Two of a small quadcopter's four rotors turn clockwise seen from above, and each has two of these blades, so 800,000 are needed a year. A blade swings freely on a vertical 2.4 mm pin, 6.3 mm from the rotor's axis, in a 2.3 mm gap between two hub plates that end in a 3.1 mm radius round the pin; it must fold back about 100 degrees either way, until it meets the hub's post between the plates, which is 6.4 mm wide and begins 3.8 mm from the pin's axis. At 8,500 rpm each blade should lift about 0.24 N, its tip must stay within 57 mm of the rotor's axis to clear a guard, and it will strike walls and fingers.

Strikes decide the material: PP bends and recovers where a stiffer plastic would chip. The blade is moulded and reaches 47 mm from its pin, for a 107 mm rotor that stays inside the guard.

Pitch falls from 27 degrees near the root to 15 at the tip, because the tip moves faster and meets the air at a flatter angle. The chord is widest near the root and tapers outward, and the thickness goes from 1.2 to about 0.85 mm.

The root is a 6 mm disc, 2 mm thick, with a 2.6 mm hole, so it hangs loose by 0.3 mm in the gap and 0.2 on the pin. A blade of about 0.4 g, centred near 27 mm, pulls with about 9 N at 8,500 rpm. The root carries that on (6 - 2.6) x 2 = 6.8 mm², or 1.3 MPa. A pad joins root and blade, and rises by 0.5 mm once it is clear of the hub.

CAD program (build123d, mm):

```python
"""Clockwise blade. The origin is on the pin's axis, 6.3 mm from the rotor's, at mid-height of the root; x points to the tip, z up."""

import functools
import math
from build123d import *

PIN_DRAFT = math.tan(math.radians(0.6))
SIDES = (1, -1)
PIVOT_D = 2.4
HUB_W = 6.2
BLADE_ROOT_T = 2
BLADE_ROOT_D = 6
BLADE_PAD = 7.8
PAD_RISE = 0.5
BLADE_PLAN = [(2.4, -2, 0), (6.8, -5.4, 6), (47, -3, 1.2), (47, 3.3, 1.2), (9.4, 8.6, 8), (3.5, 2.4, 0)]
BLADE_ROWS = [(2, -5, 7, 0, 1.2, 0.45), (6, -5.8, 8.4, 12, 1.2, 0.6), (12, -6, 9, 27, 1.2, 1), (23, -5.4, 7.8, 23, 1.05, 0.9), (35, -4.7, 6.2, 19, 0.95, 0.7), (48, -4, 4.6, 15, 0.85, 0.5)]
BLADE_CAMBER, BLADE_EDGE = 0.06, 0.6


def outline_edges(corners, z=0, inset=0):
    """Lines and arcs round corners (x, y, radius) at height z, moved inward by inset."""
    points = [Vector(x, y, z) for x, y, _ in corners]
    hand = math.copysign(1, sum(a.cross(b).Z for a, b in zip(points, points[1:] + points[:1])))
    turns = []
    for k, (point, corner) in enumerate(zip(points, corners)):
        come, go = (point - points[k - 1]).normalized(), (points[(k + 1) % len(points)] - point).normalized()
        a, b = (Vector(-v.Y, v.X) * hand for v in (come, go))
        turn = math.atan2(come.cross(go).Z, come.dot(go)) * hand
        point = point + (a + b) * (inset / (1 + a.dot(b)))
        radius = corner[2] - math.copysign(1, turn) * inset if corner[2] else 0
        run = radius * math.tan(abs(turn) / 2)
        turns.append((point - come * run, point + (go - come).normalized() * radius * (1 / math.cos(turn / 2) - 1), point + go * run))
    edges = []
    for (start, middle, end), following in zip(turns, turns[1:] + turns[:1]):
        if (end - start).length > 1e-6:
            edges.append(Edge.make_three_point_arc(start, middle, end))
        if (following[0] - end).length > 1e-6:
            edges.append(Edge.make_line(end, following[0]))
    return edges


def outline(corners, z=0, inset=0):
    return Wire(outline_edges(corners, z, inset))


def prism(corners, z0, z1, inset=0, on=Plane.XY):
    return Solid.extrude(Face(on * outline(corners, z0, inset)), on.z_dir * (z1 - z0))


def peg(x, y, root, tip, d, slope=PIN_DRAFT, on=Plane.XY):
    """A boss or core pin, d across at its root."""
    seat = Plane(on.from_local_coords((x, y, root)), z_dir=on.z_dir * (tip - root))
    length = abs(tip - root)
    return Solid.make_cone(d / 2, d / 2 - length * slope, length, seat) if slope else Solid.make_cylinder(d / 2, length, seat)


def rod(x, y, z0, z1, d, on=Plane.XY):
    return peg(x, y, z0, z1, d, 0, on)


def oblong(x0, x1, y0, y1, radius=0):
    return [(x0, y0, radius), (x1, y0, radius), (x1, y1, radius), (x0, y1, radius)]


def camber_line(row):
    """Leading edge, middle and trailing edge of a blade section."""
    x, lead, trail, pitch, _, drop = row
    return [Vector(x, y, rise * (trail - lead) - y * math.tan(math.radians(pitch)) - drop) for y, rise in ((lead, 0), ((lead + trail) / 2, BLADE_CAMBER), (trail, 0))]


@functools.cache
def make_clockwise_blade():
    sections = []
    for row in BLADE_ROWS:
        upper, lower = ([p + Vector(0, 0, s * t / 2) for p, t in zip(camber_line(row), (BLADE_EDGE, row[4], BLADE_EDGE))] for s in SIDES)
        sections.append(Wire([Edge.make_three_point_arc(*upper), Edge.make_line(upper[2], lower[2]), Edge.make_three_point_arc(*lower[::-1]), Edge.make_line(lower[0], upper[0])]))
    with BuildPart() as blade:
        add(Solid.make_loft(sections))
        add(prism(BLADE_PLAN, -8, 8), mode=Mode.INTERSECT)
        # the root, and a pad that stands proud of the blade and rises where it has left the hub
        face, half = BLADE_ROOT_T / 2, BLADE_ROOT_D / 2 - 0.5
        side_view = [(-1, -face, 0), (BLADE_PAD, -face, 0), (BLADE_PAD, face + PAD_RISE, 0), (HUB_W / 2 + 0.5, face, 0), (-1, face, 0)]
        add([rod(0, 0, -face, face, BLADE_ROOT_D), prism(oblong(-1, BLADE_PAD, 0.3 - half, 0.3 + half, half), -2, 2) & prism(side_view, -5, 5, on=Plane.XZ)])
        add(rod(0, 0, -face, face, PIVOT_D + 0.2), mode=Mode.SUBTRACT)
    return blade.part


result = make_clockwise_blade()
```
